The thin plastic top cover of a mobile robot reaches well past the steel deck that carries it, and someone will lean on that end. Support it there: the cover's underside lies 10 mm above the deck and stays flat to about 115 mm beyond the deck's edge, and the deck offers two M6 threads, 12 and 54 mm inside the edge. Two supports share 300 N at each end of the robot, and 800 are needed a year.

The gap is 10 mm and the support has to fill it, so a flat bar 10 mm thick does the whole job: it lies on the deck and the cover lies on it. It is laser-cut from 6061-T6 aluminium, 25 mm wide and 175 mm long, with 4 mm corners that don't dig into the plastic.

The bar reaches 109 mm past the deck's edge, just short of where the cover curves down. With 150 N at its tip the moment at the edge is 16.4 N m. Even if only the 11.6 mm of metal beside a screw head counted, that would be 85 MPa, against a yield of about 275. The overhang bends by some 0.5 mm.

Both M6 screws are countersunk, because a head standing proud would lift the cover.

The model, in build123d:

```python
"""Cover bearer. It lies on the deck at z = 0; y runs outward from its inner end, which is 66 mm inside the deck's edge."""

from build123d import *

COVER_TOP = 215
SHELL_WALL = 3
DECK_T = 10
DECK_Z = 192
DECK_TOP = DECK_Z + DECK_T
BEARER = (25, 175, 4)
BEARER_SCREWS = (12, 54)
BEARER_T = COVER_TOP - SHELL_WALL - DECK_TOP
CLEARANCE = {3: 3.4, 4: 4.5, 5: 5.5, 6: 6.6, 8: 9}
SUNK_HEAD = 2.24  # times the thread, ISO 10642


def countersunk(places, d, depth):
    with Locations(*places):
        CounterSinkHole(CLEARANCE[d] / 2, SUNK_HEAD * d / 2, depth, counter_sink_angle=90)


with BuildPart() as bearer:
    with BuildSketch():
        RectangleRounded(*BEARER, align=(Align.CENTER, Align.MIN))
    extrude(amount=BEARER_T)
    countersunk([(0, y, BEARER_T) for y in BEARER_SCREWS], 6, BEARER_T)

result = bearer.part
```
